The figure holds an empty scabbard in its fist, and the sword should really fit it. It is split flat along its length into two equal halves; design one. Twelve a year.

Measure from the mouth. The blade is 30 wide and 3 thick, straight, and its point lies 628 in front of the guard. The fist grips the scabbard round 208. Slip-on fittings, all with the same inside of 40.2 × 20.2 with fully round edges, sit at 0 to 74, 272 to 312 and 478 to 518. The last begins at 758 and closes the end; its inside is 92 deep.

Visitors see it from 2 m, so it should look like a real scabbard and not like a plastic prop. The arm swings it at up to 120°/s, held only by the fist. The hall is heated and dry in winter.

It has to pass for the real thing, so it is wood: rosewood, painted dark. A planed strip is grooved and rounded on the router, which suits a long, straight piece. The two equal halves share the same set-ups.

The fittings settle the outside: 40 mm wide and 10 mm thick per half, with edges of 10 mm radius, which leaves 0.1 mm all round for glue. The length of 850 mm reaches the floor of the end fitting.

The groove is 31 mm wide and 2 mm deep. Two halves make a room of 31 × 4 mm, so the blade has 0.5 mm on every side. It runs 680 mm from the mouth, 52 mm more than the blade needs, and ends with 6 mm corners from the cutter. The last 170 mm stay solid.

Beside the groove, 4.5 mm of flat face is left on each side for gluing the halves, and 6 to 8 mm of wood lies behind it.

The dry hall shrinks the wood. Across the grain, rosewood loses up to 0.2% for each percent of moisture. From the usual 12% down to 6% in winter, that is 0.5 mm on the width of 40 mm: the blade would still fit, but the glue gap would open from 0.1 to about 0.3 mm a side, in the fist as in the fittings, and both could work loose. So the strips are dried to 8% before they are planed, which leaves 0.16 mm, or 0.08 mm a side, and the fittings and the fist are bedded in elastic glue, which follows that.

The model, in FreeCAD:

```python
"""Scabbard half."""

import FreeCAD as App
import Part
from FreeCAD import Vector

SCABBARD_L = 850
SCABBARD_W = 40
SCABBARD_T = 20
BLADE_ROOM_T = 2
GUARD_FROM = 110
POINT = 790
BLADE_W = 30


def sheath(more, x0, x1):
    """The scabbard's outside, grown by more."""
    w = SCABBARD_W / 2 + more
    r = SCABBARD_T / 2 + more
    c = w - r
    profile = Part.Wire([
        Part.LineSegment(Vector(x0, -c, -r), Vector(x0, c, -r)).toShape(),
        Part.Arc(Vector(x0, c, -r), Vector(x0, w, 0), Vector(x0, c, r)).toShape(),
        Part.LineSegment(Vector(x0, c, r), Vector(x0, -c, r)).toShape(),
        Part.Arc(Vector(x0, -c, r), Vector(x0, -w, 0), Vector(x0, -c, -r)).toShape(),
    ])
    return Part.Face(profile).extrude(Vector(x1 - x0, 0, 0))


def blade_room(past):
    """The groove in each half of the scabbard, drawn on past its mouth."""
    length = POINT - GUARD_FROM + past
    width = BLADE_W + 1
    room = Part.makeBox(length, width, BLADE_ROOM_T, Vector(-past, -width / 2, 0))
    corners = [e for e in room.Edges if e.BoundBox.ZLength > BLADE_ROOM_T / 2]
    return room.makeFillet(6, corners)


groove = blade_room(20)
upper_half = Part.makeBox(SCABBARD_L + 20, SCABBARD_W + 20, SCABBARD_T,
                          Vector(-10, -SCABBARD_W / 2 - 10, 0))
wood = sheath(0, 0, SCABBARD_L).common(upper_half)
wood = wood.cut(groove).removeSplitter()

result = wood
Part.show(result)
```
